- Cross shaft at the top of a scissor lift: the platform hinges on it, and it makes the left and right bars move as one.
- Datum: the lift's middle plane; both sides are alike.
- Bars: 12.7 thick with 14 mm bores, inner faces at ±132.2. They must not turn on the shaft.
- Platform rails: from ±150 to ±159.5, with plain bushes of 12 mm bore whose flanges face inward and end at ±149. The rails are fixed to the platform.
- The bars swing between 7° and 40°.
- Each rail presses with up to 0.25 kN when the load sits over this end.
- 60 a year.

The shaft has to grip the bars and run smoothly in the bushes, so I turn it from tempered 42CrMo4 bright bar and leave the middle at the stock's 15.875 mm.

From ±132.2 outward the seats are 14.04, so the bars press on with 0.04 against a shoulder of 0.9 mm. That makes shaft and bars one frame, and one side can't run ahead of the other.

At ±148.6 the shaft steps down to 11.96 for the bushes. This step leaves 0.4 mm to each bush flange, which takes the side load. The ends finish flush with the rails, 319 mm overall. There are no circlip grooves: the rails are tied together by the platform and can't slide off.

Strength isn't the limit. A load of 250 N about 6 mm from the step gives 1,500 / 170 = 9 MPa.

The model, in CadQuery:

```python
"""Outer pivot."""

import cadquery as cq

SIDE_Y = 150
SIDE_T = 9.53
OUTER_Y = 132.2
SHAFT_D = 15.875
PIN_D = 12
SEAT_D = 14
PRESS = 0.04
PLAY = 0.04

PIVOT_FLANGE_Y = SIDE_Y - 1.4  # the bushes' flanges take the side load

shaft = cq.Workplane("XY").cylinder(2 * OUTER_Y, SHAFT_D / 2).faces("|Z").edges().chamfer(0.3)
seats = cq.Workplane("XY").cylinder(2 * PIVOT_FLANGE_Y, (SEAT_D + PRESS) / 2).faces("|Z").edges().chamfer(0.3)
pins = cq.Workplane("XY").cylinder(2 * (SIDE_Y + SIDE_T), (PIN_D - PLAY) / 2).faces("|Z").edges().chamfer(0.6)

result = shaft.union(seats).union(pins)
```
